- An electrician works in a switchboard's cable bay while the drawers beside it are live. This partition separates the two rooms along the line x = 600, counted from the frame's left side.
- From 122.5 to 1912.5 above the floor, no straight opening may pass a 12.5 ball.
- Front support: two posts back to back, one on each side of x = 600, with rear faces 50 behind the frame's front. Drawer tracks are screwed to the left post's rear face.
- Rear support: one post from x = 575 to 600, with its front face at 400.
- All posts have screw holes 12.5 from the line x = 600, at 212.5 above the floor and every 25 from there.
- A gusset covers the rear post's front face from 1866.5 up. A rail's underside lies at 1912.5.
- It carries neither shelves nor drawers. Indoors, 800 a year.

The wall only has to keep hands out, so 1.5 galvanised sheet will do, laser-cut, bent twice and left unpainted. It has no vents.

The posts offer their free faces on opposite sides of the line, so the section is a Z. The front flange turns right, onto the right-hand front post, and the rear flange turns left, onto the rear post. Both reach 22 from the line and run from 120 to 1860, which ends them 6.5 below the gusset. Above that, only the flat web goes on, to 1911.5, just under the rail. It is narrower there and leaves 7 at each post, which a 12.5 ball cannot pass.

Five screws hold the wall, in turn front and rear, 400 apart in height. The three front holes are round, 6.6 across. The two rear ones are slots 2 longer sideways, which take up any sideways error between the front and rear posts.

The part in build123d (millimetres):

```python
"""Side wall. Parts the drawers from the cable bay. Its flanges lie on the right-hand front post and on the rear post, and end below the rear post's gusset."""

import math
from typing import NamedTuple
from build123d import *

BAY = 600  # width of the drawer bay
SHEET, PLATE = 1.5, 2
WEB = 50
FLANGE = 25
PITCH = 25
HOLE_LINE = FLANGE / 2
MID_Y = 400  # front face of the rear post
STACK_TOP = 1937.5
RAIL_Z = STACK_TOP - WEB / 2
WALL_TOP = RAIL_Z - 1
WALL_SCREWS = (212.5, 1012.5, 1837.5)
SIDE_WALL_SPAN, SIDE_WALL_SCREWS = (120, 1860), [WALL_SCREWS[0] + k * 16 * PITCH for k in range(5)]  # front and rear in turn
M4 = 4
M5 = 5
FRAME_CLEAR = 6.6  # tapping screw 6.3
M8_CLEAR = 9
GAP = 3
DOOR_BEND = 2
HINGE_INSET, HINGE_TAIL_SCREW = 50, 5
HINGE_TAIL_SCREWS = (-9, 9)
SHAFT_X = 227
OFF, RESET = 90, 110  # of the handle from on; at reset it relatches a tripped breaker, and takes padlocks
DRAWER_MODULE = 200
TRAY_HEADROOM = 20
SIDE_SCREW_Y = 394
SIDE_ROW = 50
FOOT_SCREW = 14
BREAKER_X, BREAKER_FACE, PLATE_FEET = 280, 150, 90
RACK_END_PLAY = 0.16
PINION_AT = (SHAFT_X - BREAKER_X, 26)
OVERTRAVEL = RESET / OFF  # 4.9 more at the small rack and 9.4 at the large, of which play takes 1.1 and 2
HOUSING_WALL = 2.75
OUT_X = 420
TAIL_GAP = 0.1
LIGHT_LEAF, HEAVY_LEAF = 2, 2.5  # 1 A/mm2 at 125 A, 2.7 at 400 A
TRANSFORMER_WINDOW = (32, 12)
BAR_HOLE = 13.5
ALARM_TIE_INSET, ALARM_TIE_RISE = 15, 32


class Operator(NamedTuple):
    """A breaker's toggle and the rotary operator that works it, from the middle of the breaker's face."""

    toggle: tuple  # wide, across its knob, and across its stem
    pivot: float  # of the toggle
    arm: float  # from the pivot to the knob
    tip: float
    module: float
    teeth: int
    flat: float | None  # from the pinion's axis, where the toggle needs its room
    rack_span: tuple
    rack_wide: float  # round the toggle
    rack_window: tuple
    rack_teeth: range  # counted from the one under the pinion at on
    slot: tuple  # for the toggle in plate and housing: left, right, wide
    plate_wide: float
    lobe: tuple  # of the plate, under the pinion
    screw: int
    screws: tuple

    @property
    def pitch_radius(self):
        return self.module * self.teeth / 2

    @property
    def rack_line(self):
        return PINION_AT[1] - self.pitch_radius

    @property
    def travel(self):
        """Of the rack, from on to off."""
        return self.pitch_radius * math.radians(OFF)

    @property
    def gaps(self):
        return [PINION_AT[0] + self.travel / 2 + k * math.pi * self.module for k in self.rack_teeth]

    @property
    def channel(self):
        return (self.rack_span[0] - self.travel / 2 - RACK_END_PLAY, self.rack_span[1] + self.travel * (OVERTRAVEL - 0.5) + RACK_END_PLAY)

    @property
    def span(self):
        return (round(self.channel[0] - HOUSING_WALL), round(self.channel[1] + HOUSING_WALL))


class Size(NamedTuple):
    """What differs between the two sizes of drawer."""

    name: str
    high: float
    shaft_z: float
    lever: float  # from the shaft to the tip
    window: tuple  # x, height, wide, high
    flag_x: float
    finger_y: float
    case: tuple  # breaker: long, wide, deep
    pole: float
    terminal: float  # from the breaker's middle
    terminal_screw: float
    pad_depth: float  # under the breaker's face
    fixings: tuple
    link: tuple  # copper: wide, thick
    alarm_lead: float  # free length between its two ties
    leaf: float  # thickness of a jaw
    meter_tie_z: float
    meter_lead: tuple  # free lengths before and after its ties
    lug_hole: float  # for its cable's neutral and earth
    operator: Operator

    @property
    def plug_z(self):
        return self.shaft_z - PINION_AT[1]

    @property
    def top(self):
        return self.high - TRAY_HEADROOM

    @property
    def plate_y(self):
        return BREAKER_FACE + self.case[2]

    @property
    def well(self):
        """Round a breaker's terminal: long, wide."""
        return (0.11 * self.case[0], 0.7 * self.pole)

    @property
    def jaw_tail(self):
        """From a pole's middle to its link."""
        return self.leaf + TAIL_GAP / 2

    @property
    def transformer_x(self):
        return OUT_X + self.jaw_tail + TRANSFORMER_WINDOW[1] / 2

    @property
    def ramp_x(self):
        return self.flag_x + PLATE / 2

    @property
    def hinges(self):
        return (HINGE_INSET, self.high - HINGE_INSET)

    @property
    def hinge_screws(self):
        return [(-HINGE_TAIL_SCREW, z + along) for z in self.hinges for along in HINGE_TAIL_SCREWS]

    @property
    def locks(self):
        return range(DRAWER_MODULE // 2, self.high, DRAWER_MODULE)

    @property
    def rows(self):
        return range(SIDE_ROW, self.high, SIDE_ROW)

    @property
    def wall_screws(self):
        count = self.high // DRAWER_MODULE + 1
        return grid((SIDE_SCREW_Y, self.high / 2), (0, (self.high - 2 * SIDE_ROW) / (count - 1)), (1, count))

    @property
    def plate_feet(self):
        return grid((BREAKER_X, self.plate_y + FOOT_SCREW), (PLATE_FEET, 0), (self.high // DRAWER_MODULE, 1))

    @property
    def alarm_tie(self):
        return (BREAKER_X + self.case[0] / 2 - ALARM_TIE_INSET, self.plug_z + self.case[1] / 2 + ALARM_TIE_RISE)


SMALL_OPERATOR = Operator(
    toggle=(12, 12, 4), pivot=-29.5, arm=36, tip=22, module=1, teeth=28, flat=None,  # throw 22
    rack_span=(-80, 16), rack_wide=26, rack_window=(12.4, 16), rack_teeth=range(-11, 4), slot=(-23, 23, 14),
    plate_wide=60, lobe=((-28, 30), (-36, 45), (-70, 45)), screw=M4, screws=((-27, 23), (18, -23)),
)
LARGE_OPERATOR = Operator(
    toggle=(32, 18, 10), pivot=-60, arm=69, tip=32, module=1.5, teeth=36, flat=13.5,  # throw 42
    rack_span=(-98, 16), rack_wide=48, rack_window=(18.7, 36), rack_teeth=range(-13, 3), slot=(-36, 42, 36),
    plate_wide=80, lobe=((-18, 40), (-32, 60), (-74, 60)), screw=M5, screws=((-70, -33), (30, -33), (30, 33), (-8, 33)),
)
SMALL = Size("Small", DRAWER_MODULE, 98, 66, (128, 59, 16, 22), 110, -4.9, (130, 76, 70), 25, 58, 6, 45, ((-45, -12.5), (45, 12.5)), (16, 3), 145, LIGHT_LEAF, 150, (190, 115), M8_CLEAR, SMALL_OPERATOR)
LARGE = Size("Large", 2 * DRAWER_MODULE, 138, 112, (300, 65, 34, 22), 281, -17.2, (255, 140, 110), 45, 113.5, 10, 73, ((-90, -22.5), (-90, 22.5), (90, -22.5), (90, 22.5)), (30, 6), 115, HEAVY_LEAF, 200, (195, 145), BAR_HOLE, LARGE_OPERATOR)
STACK = (SMALL,) * 5 + (LARGE,) * 2  # from the top down
LEVELS = [STACK_TOP - sum(size.high for size in STACK[: k + 1]) for k in range(len(STACK))]


def outline(*corners):
    """A polygon; a corner's third number is its radius."""
    with BuildSketch(mode=Mode.PRIVATE) as sketch:
        Polygon(*[corner[:2] for corner in corners], align=None)
        for radius in {corner[2] for corner in corners if len(corner) == 3}:
            spots = [corner[:2] for corner in corners if corner[2:] == (radius,)]
            fillet([v for v in sketch.vertices() if any(math.dist((v.X, v.Y), spot) < 1e-4 for spot in spots)], radius)
    return sketch.sketch


def folded(path, thick, radius=None):
    """The section of a bent sheet. path follows one face from corner to corner, with the metal on its left."""
    radius = radius or thick
    ways = [(Vector(b) - Vector(a)).normalized() for a, b in zip(path, path[1:])]
    near, far = [], []
    for point, before, after in zip(path, ways[:1] + ways, ways + ways[-1:]):
        across = Vector(point) + Vector(0, 0, 1).cross(before + after) * (thick / (1 + before.dot(after)))
        turn = before.cross(after).Z
        radii = ((), ()) if abs(turn) < 1e-9 else ((radius + thick,), (radius,))[:: 1 if turn > 0 else -1]
        near.append((*point, *radii[0]))
        far.append((across.X, across.Y, *radii[1]))
    return outline(*near, *far[::-1])


def circles(spots, diameter):
    with BuildSketch(mode=Mode.PRIVATE) as sketch:
        with Locations(*spots):
            Circle(diameter / 2)
    return sketch.sketch


def slots(spots, long, wide, angle=0):
    with BuildSketch(mode=Mode.PRIVATE) as sketch:
        with Locations(*spots):
            SlotOverall(long, wide, rotation=angle)
    return sketch.sketch


def windows(spots, wide, high, radius=0):
    with BuildSketch(mode=Mode.PRIVATE) as sketch:
        with Locations(*spots):
            RectangleRounded(wide, high, radius) if radius else Rectangle(wide, high)
    return sketch.sketch


def field(u0, u1, v0, v1, radius=0):
    return windows([((u0 + u1) / 2, (v0 + v1) / 2)], abs(u1 - u0), abs(v1 - v0), radius)


def grid(middle, pitch, count):
    return [(middle[0] + (i - (count[0] - 1) / 2) * pitch[0], middle[1] + (k - (count[1] - 1) / 2) * pitch[1]) for i in range(count[0]) for k in range(count[1])]


def pad(sketch, axis, start, end, mode=Mode.ADD):
    """Extrudes a sketch along an axis. Its coordinates are the other two, in the order x, y, z."""
    start, end = sorted((start, end))
    plane = {"x": Plane.YZ.offset(start), "y": Plane.XZ.offset(-end), "z": Plane.XY.offset(start)}[axis]
    return extrude(plane * sketch, amount=end - start, dir=plane.z_dir, mode=mode)


def cut(sketch, axis, start, end):
    pad(sketch, axis, start, end, Mode.SUBTRACT)


reach, bend = FLANGE - GAP, DOOR_BEND + SHEET
with BuildPart() as wall:
    pad(folded([(BAY - reach, MID_Y - SHEET), (BAY, MID_Y - SHEET), (BAY, WEB), (BAY + reach, WEB)], SHEET, DOOR_BEND), "z", *SIDE_WALL_SPAN)
    pad(field(WEB + 2 * bend, MID_Y - 2 * bend, LEVELS[0], WALL_TOP, 3), "x", BAY, BAY + SHEET)
    cut(circles([(BAY + HOLE_LINE, z) for z in SIDE_WALL_SCREWS[::2]], FRAME_CLEAR), "y", WEB, WEB + SHEET)
    cut(slots([(BAY - HOLE_LINE, z) for z in SIDE_WALL_SCREWS[1::2]], FRAME_CLEAR + 2, FRAME_CLEAR), "y", MID_Y - SHEET, MID_Y)

result = wall.part
```
